- Fixed part of one half of a drone's V-tail, raised 35 degrees. It carries a control surface and the servo that drives it.
- Datum: s along the panel from the aircraft's centre plane, y aft from the nose, heights from the chord plane.
- Glued to the fuselage at s 40: chord y 817 to 976, 16.9 mm thick. Glued to a tip at s 346: chord y 885 to 976, 9.5 mm thick; the tip has a 3 mm peg at y 906.
- Two 4 mm carbon tubes come out of the fuselage: at y 845 to s 156, and at y 900 to s 306.
- The control surface starts at s 53, and its round nose comes forward to y 922.6. Its 3 mm hinge rod lies at y 928 and reaches inboard to s 43.5.
- The servo sits on a 50 x 39 x 1.5 mm cover, nearly flush with the underside, centred at s 88, y 871.5. M2 cover screws: s 66.5 and 109.5, y 857.5 and 885.5. With its arm and the cover's posts the servo takes up s 72 to 103 and y 854.7 to 888.3, up to 6 mm above the chord plane. Its lead comes out of the fuselage between the two tubes.
- Air load: 17 N, centred at s 193.
- 25 a year.

At the root the air load gives 17 × 0.153 = 2.6 N m. I leave that to the two tubes: with a 2 mm bore they have 5.9 mm³ each, so about 220 MPa if they share it. The shell only has to pass its load to them.

It is PA12 powder print with a 0.8 mm skin and ribs at s 150, 225 and 300. Collars hold the tubes at the root and at each rib they reach. Short webs tie the root collars to both skins. The servo fits between the two tubes, so neither is cut; its opening has a recessed seat with four pillars for M2 inserts.

The rear face stands at y 921.7. Inboard of s 52 the full chord remains, and there a solid bar holds the hinge rod's inner end. Holes in the ribs let the powder out; the one between the tubes in the root rib also passes the servo's lead. The panel is printed standing on its root rib, with the tube bores upright.

The part in build123d (millimetres):

```python
"""Port tail panel."""

import math
from bisect import bisect
from functools import cache
from build123d import *

LENGTH = 990
EDGE = 1.0  # thickness of a trailing edge
WING_TE = 586
ROOT_X = 145
TIP_X = 805
WING = (
    (ROOT_X, 298, WING_TE, 148, 128, 14.4, 34.6),  # NACA 5412 at 4 degrees
    (TIP_X, 340, WING_TE, 150, 145.7, 7.4, 24.6),  # NACA 3410 at 1 degree
)
TAIL_TE = 976
TAIL_ROOT, RUDDER_S, TAIL_TIP, TAIL_END = 40, 52, 346, 382  # along a panel
TAIL = (
    (32, 816, TAIL_TE, 0, 0, 0, 16.6),
    (52, 818.5, TAIL_TE, 0, 0, 0, 16.5),
    (106, 825.5, TAIL_TE, 0, 0, 0, 16),
    (164, 834, TAIL_TE, 0, 0, 0, 14.6),
    (221, 844.5, TAIL_TE, 0, 0, 0, 13),
    (277, 858.5, TAIL_TE, 0, 0, 0, 11.4),
    (318, 872, TAIL_TE, 0, 0, 0, 10.2),
    (TAIL_TIP, 885, TAIL_TE, 0, 0, 0, 9.2),
    (364, 896, TAIL_TE, 0, 0, 0, 7.6),
    (376, 907, TAIL_TE, 0, 0, 0, 5.4),
    (TAIL_END, 921, TAIL_TE, 0, 0, 0, 3),
)
SIDES = (1, -1)  # aft and forward of the servo's middle
SKIN = 0.8  # wing, tail and control surfaces
FRAME = 1.2
RIB_CAP = 2.8  # what a lightening hole leaves of a rib, skin included, unless told; all in this panel are told 1.8 or 2.2
PLAY = 0.3  # of a tube, rod or peg in its printed hole
LEAD_IN = 0.4
PEG_D = 3
M2_INSERT = (3, 4)
M2_BOSS_D = 6.4
TAIL_SPAR_D = 4
TAIL_SPAR_S = 6
TAIL_SPARS = ((845, 150), (900, 300))  # y, length
TAIL_RIBS = (150, 225, 300)
TAIL_PEG_Y = 906
RUDDER_Y, RUDDER_CUT, RUDDER_LINK = 928, 921.7, 105
HINGE_D = 3
RUDDER_SOCKET = 9
LINK = 62
SERVO_T = 12
SERVO_OFFSET = 5.5
SERVO_Y = SERVO_OFFSET - LINK
COVER_X0, COVER_X1, COVER_L, COVER_T = -42, 8, 39, 1.5
COVER_Z = -SERVO_T / 2 - COVER_T
COVER_SCREWS = [(x, way * 14) for x in (-38.5, 4.5) for way in SIDES]
BAY_X0, BAY_X1, BAY_L = -34.5, -1, 34.4


def between(rows, at):
    """The row at that place, on smooth curves through the given rows that never overshoot them."""
    k = min(max(bisect([r[0] for r in rows], at) - 1, 0), len(rows) - 2)
    rate = lambda j, i: (rows[j + 1][i] - rows[j][i]) / (rows[j + 1][0] - rows[j][0])

    def slope(j, i):
        p, q = rate(max(j - 1, 0), i), rate(min(j, len(rows) - 2), i)
        return 2 * p * q / (p + q) if p * q > 0 else 0

    h = rows[k + 1][0] - rows[k][0]
    t = (at - rows[k][0]) / h
    return (at, *((1 + 2 * t) * (1 - t) ** 2 * rows[k][i] + t * (1 - t) ** 2 * h * slope(k, i) + t * t * (3 - 2 * t) * rows[k + 1][i]
                  + t * t * (t - 1) * h * slope(k + 1, i) for i in range(1, len(rows[0]))))


def steps(start, end, count, crowd=1.0):
    """Places from start to end; crowd over 1 sets them closer at the start."""
    return [start + (end - start) * (k / (count - 1)) ** crowd for k in range(count)]


@cache
def foil_row(rows, x):
    return between(rows, x)


def foil_heights(rows, x, y):
    """Lower and upper surface of a NACA four-digit foil at x, y."""
    _, le, te, z_le, z_te, camber, thick = foil_row(rows, x)
    u = min(max((y - le) / (te - le), 0), 1)
    mid = z_le + (z_te - z_le) * u + camber * ((0.8 * u - u * u) / 0.16 if u < 0.4 else (0.2 + 0.8 * u - u * u) / 0.36)
    half = 5 * thick * (0.2969 * math.sqrt(u) - 0.126 * u - 0.3516 * u ** 2 + 0.2843 * u ** 3 - 0.1036 * u ** 4) + EDGE * u / 2
    return mid - half, mid + half


def foil_section(rows, x):
    """The outline across x, from the trailing edge over the nose and back."""
    _, le, te = foil_row(rows, x)[:3]
    ys = [le + (te - le) * u for u in steps(0, 1, 15, 2)]
    points = [Vector(x, y, foil_heights(rows, x, y)[1]) for y in ys[::-1]] + [Vector(x, y, foil_heights(rows, x, y)[0]) for y in ys[1:]]
    return Wire([Edge.make_spline(points, parameters=list(range(len(points)))), Edge.make_line(points[-1], points[0])])


@cache
def foil(rows, x0, x1, count=2, crowd=1.0):
    """A wing or tail panel from x0 to x1."""
    return Solid.make_loft([foil_section(rows, x) for x in steps(x0, x1, count, crowd)], count == 2)


def room_heights(rows, x, y, inset):
    """Lower and upper surface of the room that lies that far inside a foil's skin."""
    ball = [(a * inset, b * inset, inset * math.sqrt(1 - a * a - b * b)) for a in (-0.7, -0.3, 0, 0.3, 0.7)
            for b in (-0.95, -0.8, -0.6, -0.4, -0.2, -0.1, 0, 0.1, 0.2) if a * a + b * b < 1]
    near = [(foil_heights(rows, x + a, y + b), h) for a, b, h in ball]
    return max(z[0] + h for z, h in near), min(z[1] - h for z, h in near)


def room_limit(rows, x, inset, gap, inside, outside):
    """The y between inside and outside at which the room has narrowed to gap."""
    for _ in range(18):
        y = (inside + outside) / 2
        low, high = room_heights(rows, x, y, inset)
        inside, outside = (y, outside) if high - low > gap else (inside, y)
    return inside


def room_section(rows, x, inset, y0=0, y1=LENGTH, gap=1.6, nose=0):
    """The room's outline across x, between y0 and y1."""
    _, le, te = foil_row(rows, x)[:3]
    deepest = le + 0.3 * (te - le)
    front, back = room_limit(rows, x, inset, nose or gap, deepest, le), room_limit(rows, x, inset, gap, deepest, te)
    ys = steps(max(front, y0), min(back, y1), 12, 2) if front > y0 else steps(y0, min(back, y1), 5)
    low, high = ([Vector(x, y, room_heights(rows, x, y, inset)[k]) for y in ys] for k in (0, 1))
    curve = lambda points: Edge.make_spline(points, parameters=list(range(len(points))))
    return Wire([curve(high), Edge.make_line(high[-1], low[-1]), curve(low[::-1]), Edge.make_line(low[0], high[0])])


@cache
def foil_room(rows, x0, x1, count, inset, y0=0, y1=LENGTH, gap=1.6, nose=0):
    """The room inside a panel; with a deeper inset, a tunnel through its ribs."""
    return Solid.make_loft([room_section(rows, x, inset, y0, y1, gap, nose) for x in steps(x0, x1, count)], count == 2)


def window(rows, x, y0, y1, inset=RIB_CAP):
    """A lightening hole through the rib at x."""
    return Solid.extrude(Face(room_section(rows, x, inset, y0, y1, 3)).moved(Pos(-2, 0, 0)), (4, 0, 0))


def mid_height(rows, x, y):
    return sum(foil_heights(rows, x, y)) / 2


def block(x0, x1, y0, y1, z0=-30, z1=200):
    return Solid.make_box(x1 - x0, y1 - y0, z1 - z0, Plane((x0, y0, z0)))


def rib(x0, x1, y0=0, y1=LENGTH):
    """All between two stations of a panel."""
    return block(x0, x1, y0, y1)


def rod(d, start, end):
    way = Vector(end) - Vector(start)
    return Solid.make_cylinder(d / 2, way.length, Plane(start, z_dir=way))


def bore(d, mouth, end, lead=LEAD_IN):
    """A hole with a lead-in at its mouth."""
    mouth, way = Vector(mouth), (Vector(end) - Vector(mouth)).normalized()
    cone = Solid.make_cone(d / 2 + lead + 0.1, d / 2, lead + 0.1, Plane(mouth - way * 0.1, z_dir=way))
    return rod(d, mouth + way * lead, end).fuse(cone)


def hinge_frame(rows, x0, x1, hinge_y, link_x):
    """A linkage's place: origin on the hinge, X along it, Y from the servo's shaft to the hinge."""
    a, b = (Vector(x, hinge_y, mid_height(rows, x, hinge_y)) for x in (x0, x1))
    origin = a + (b - a) * ((link_x - x0) / (x1 - x0))
    servo = Vector(link_x, hinge_y - LINK, foil_heights(rows, link_x, hinge_y - LINK)[0] - COVER_Z if rows is WING else 0)
    return Plane(origin, x_dir=b - a, z_dir=(b - a).cross(origin - servo)).location


RUDDER_HINGE = hinge_frame(TAIL, RUDDER_S, TAIL_TIP, RUDDER_Y, RUDDER_LINK)


def collar(d, x0, x1, at):
    return rod(d + PLAY + 2, (x0, *at), (x1, *at))


def servo_bay(hinge):
    """What a servo's bay adds inside a panel (seat and pillars), and what it cuts (recess, opening, insert holes)."""
    place, seat_z = hinge * Pos(0, SERVO_Y, 0), -SERVO_T / 2
    seat = [block(COVER_X0 - 1.5, COVER_X1 + 1.5, -COVER_L / 2 - 1.5, COVER_L / 2 + 1.5, -12, seat_z + 1.2), *(rod(M2_BOSS_D, (x, y, seat_z), (x, y, 25)) for x, y in COVER_SCREWS)]
    with BuildPart() as cut:
        with BuildSketch(Plane.XY.offset(seat_z)):
            with Locations(((COVER_X0 + COVER_X1) / 2, 0)):
                RectangleRounded(COVER_X1 - COVER_X0 + 2 * PLAY, COVER_L + 2 * PLAY, 3 + PLAY)
        extrude(amount=-6)
        add(block(BAY_X0, BAY_X1, -BAY_L / 2, BAY_L / 2, seat_z, seat_z + 2))
        with BuildSketch(Plane.XY.offset(seat_z)):
            with Locations(*COVER_SCREWS):
                Circle(M2_INSERT[0] / 2)
        extrude(amount=M2_INSERT[1] + 1.5)
    return [shape.moved(place) for shape in seat], cut.part.moved(place)


@cache
def make_port_tail_panel():
    """A skin over ribs, with collars for both spars, the hinge rod's inner socket and the servo's bay."""
    seat, recess = servo_bay(RUDDER_HINGE)
    (front, _), (rear, _) = TAIL_SPARS
    with BuildPart() as ribs:
        add([rib(TAIL_ROOT - 2, TAIL_ROOT + 1), rib(TAIL_TIP - 1, TAIL_TIP + 2), *(rib(x - SKIN / 2, x + SKIN / 2) for x in TAIL_RIBS)])
        add([*(window(TAIL, x, front + 5, rear - 5, 2.2) for x in (TAIL_ROOT, TAIL_RIBS[0])), *(window(TAIL, x, 0, rear - 5, 2.2) for x in TAIL_RIBS[1:]),
             window(TAIL, TAIL_ROOT, 0, front - 5, 2.2), window(TAIL, TAIL_ROOT, RUDDER_Y + 6, TAIL_TE, 1.8), window(TAIL, TAIL_TIP, 0, TAIL_PEG_Y - 4, 1.8)], mode=Mode.SUBTRACT)
        for y, length in TAIL_SPARS:
            add([collar(TAIL_SPAR_D, x - 7.5, x + 7.5, (y, 0)) for x in (TAIL_ROOT + 3, *TAIL_RIBS) if x <= length])
            add(rib(TAIL_ROOT, RUDDER_S, y - FRAME / 2, y + FRAME / 2))  # ties the root collar to both skins
        add([rib(RUDDER_S - SKIN, TAIL_END, RUDDER_CUT - SKIN), rib(TAIL_ROOT, RUDDER_S, RUDDER_CUT - SKIN, RUDDER_Y + 3.2), *seat])
    with BuildPart() as panel:
        add(foil(TAIL, TAIL_ROOT, TAIL_TIP, 8).cut(rib(RUDDER_S, TAIL_END, RUDDER_CUT)))
        add(foil_room(TAIL, TAIL_ROOT - 1, TAIL_TIP + 1, 8, SKIN).cut(ribs.part), mode=Mode.SUBTRACT)
        add([*(bore(TAIL_SPAR_D + PLAY, (TAIL_ROOT, y, 0), (TAIL_SPAR_S + length + 3, y, 0)) for y, length in TAIL_SPARS), recess,
             bore(HINGE_D + PLAY, (RUDDER_S, RUDDER_Y, 0), (RUDDER_S - RUDDER_SOCKET, RUDDER_Y, 0)),
             rod(PEG_D + PLAY, (TAIL_TIP - 2, TAIL_PEG_Y, 0), (TAIL_TIP + 1, TAIL_PEG_Y, 0))], mode=Mode.SUBTRACT)
    return panel.part


result = make_port_tail_panel()
```
